- Shields the sensors along one side of a linear stage from fingers and dropped screws, from the side and from below.
- Datums: base's side face (x, positive outward), middle of the travel (y), mounting face (z); mm.
- Two pads on the base stand out to x1.1, with M2 threads at y±60, z11.9.
- Behind the cover a moving flag reaches out to x0.6.
- The flag's wide upper part passes above z15.3.
- The sensor board is 124 long, centred on y0. Its outer face is at x−5.8, and the parts on it reach down to z1.7.
- The board lies in a pocket in the base's side, 127 long, centred on y0. The pocket is open outward and at the mounting face, and reaches up to z10.
- The customer's plate lies at z0 and must not be touched.
- 600 a year; no load but handling.

One bend gives both shields: an upright leg outside the flag and a lip below the sensors. It is 1 mm 5052-H32, laser-cut, bent at a 1 mm inside radius and anodised black. This alloy bends without cracking.

The cover is 126 long, so it spans the board with 1 to spare at each end. The leg lies flat on the pads, which leaves 0.5 to the flag. It stops at z 14, below the flag's wide part.

The lip's underside is at z 0.5, clear of the customer's plate. Its top, at z 1.5, stays 0.2 below the lowest parts on the board. It reaches inward to 0.5 short of the board's face, so little can get past it.

Two 2.2 holes take the M2 screws, well away from the bend, and the upper corners are rounded by 1.5.

The model, in CadQuery:

```python
"""Cover. Here x = 0 is the base's centre line and outward is -x, so the base's side face is at x = -30; y and z are as in the brief."""

import cadquery as cq

CLEAR = {2: 2.2, 2.5: 2.9, 3: 3.4, 4: 4.5}
WIDTH = 60
BASE_H = 14
MID_Y = 84.5


def grid(dx, dy, nx=2, ny=2, x=0, y=0):
    return [(x + dx * (i - (nx - 1) / 2), y + dy * (j - (ny - 1) / 2)) for i in range(nx) for j in range(ny)]


POCKET_X = -23
PAD_H = 1.1
BOARD_T = 1.2
COVER_T, COVER_L, COVER_Z, COVER_R = 1, 126, 0.5, 1.5
COVER_X = -WIDTH / 2 - PAD_H
COVER_LIP_X = POCKET_X - BOARD_T - 0.5  # the lip shields the sensors from below
COVER_SCREWS = grid(120, 0, 2, 1, MID_Y, 11.9)


def angle_section(x, z, top, tip, t):
    """An upright leg with its inside at x, and a foot with its underside at z, bent at a radius of one thickness."""
    return (
        cq.Workplane("XZ")
        .moveTo(x - t, top)
        .lineTo(x - t, z + 2 * t)
        .radiusArc((x + t, z), -2 * t)
        .lineTo(tip, z)
        .lineTo(tip, z + t)
        .lineTo(x + t, z + t)
        .radiusArc((x, z + 2 * t), t)
        .lineTo(x, top)
        .close()
    )


screw_holes = (
    cq.Workplane("YZ")
    .pushPoints([(y - MID_Y, z) for y, z in COVER_SCREWS])
    .circle(CLEAR[2] / 2)
    .extrude(WIDTH, both=True)
)

cover = (
    angle_section(COVER_X, COVER_Z, BASE_H, COVER_LIP_X, COVER_T)
    .extrude(COVER_L / 2, both=True)
    .edges("|X")
    .edges(">Z")
    .fillet(COVER_R)
    .cut(screw_holes)
)

result = cover
```
